- Fixed pole of the magnet that trips a breaker on a short circuit. It attracts a steel plunger and stops it.
- Datum: the coil's axis, and the underside of the yoke's upper leg, from which it hangs. That leg is 1.5 mm thick, with a 5.2 mm hole.
- The plunger is 6.8 mm across. Its upper end rests 8 mm below the datum and must travel 4 mm.
- The bobbin round the core is 7.3 mm inside at 4 mm depth and 7.4 mm at the datum.
- A 1.8 mm striker rod slides through the core.
- The plunger's return spring, 2.3 mm inside and 2.8 mm outside, presses up against it.
- Above the yoke, a trip lever lies 3.3 mm from the datum.
- The plunger strikes it at each short circuit, with an estimated pull of up to 45 N (steel saturated at about 2 T over the plunger's ring face of 28 mm²). It must never work loose.
- 200,000 pieces a year.

The plunger rests 8 mm below the yoke and needs 4 mm of stroke, so the core fills the other 4 mm. Its body is 7.1 mm across: wider than the plunger's face, yet with 0.1 mm to spare in the bobbin.

Soft C10C steel carries the flux and lets the plunger go afterwards. It also heads and rivets cold. The core is extruded and pierced, then zinc plated.

A 5.0 mm neck passes through the yoke and is riveted over to a head 6.2 mm wide and 0.6 mm high. The neck stands 1.0 mm proud beforehand to supply that metal. The head ends 2.1 mm above the datum, clear of the trip lever. The blow goes into the yoke through the shoulder, a ring (7.1 − 5.2) / 2 = 0.95 mm wide, and not through the riveted head. Only the magnet's pull, up to 45 N before the plunger lands, hangs on that head: over π × 5.0 × 0.6 = 9.4 mm² it makes a shear stress of about 5 MPa, which is little for C10C.

The 2.2 mm hole gives the striker 0.2 mm all round. It is smaller than the inside of the spring, which therefore seats on solid steel.

CAD program (OpenSCAD, mm):

```openscad
// Fixed core. Its shoulder takes the plunger's blow, and its neck is riveted over the yoke.
// z = 0 is the face that the plunger strikes; the datum, the underside of the yoke's upper leg, is at z = 4.

$fn = 96;

PLAY = 0.2;
YOKE_T = 1.5;
CORE_L = 4;
ROD_D = 1.8;
CORE_D = 7.1;
CORE_NECK = 5;
CORE_HEAD = [6.2, 0.6];  // diameter, length

staked = true;

hole = ROD_D + 2 * PLAY;
d = CORE_HEAD[0];
high = CORE_HEAD[1];
end = staked ? CORE_HEAD
    : [CORE_NECK, round(10 * high * (d^2 - hole^2) / (CORE_NECK^2 - hole^2)) / 10];

// Half section of one step (diameter, length) from z up, outside the hole.
module step(d, length, z) {
    translate([hole / 2, z])
        square([(d - hole) / 2, length]);
}

rotate_extrude() {
    step(CORE_D, CORE_L, 0);
    step(CORE_NECK, YOKE_T, CORE_L);
    step(end[0], end[1], CORE_L + YOKE_T);
}
```
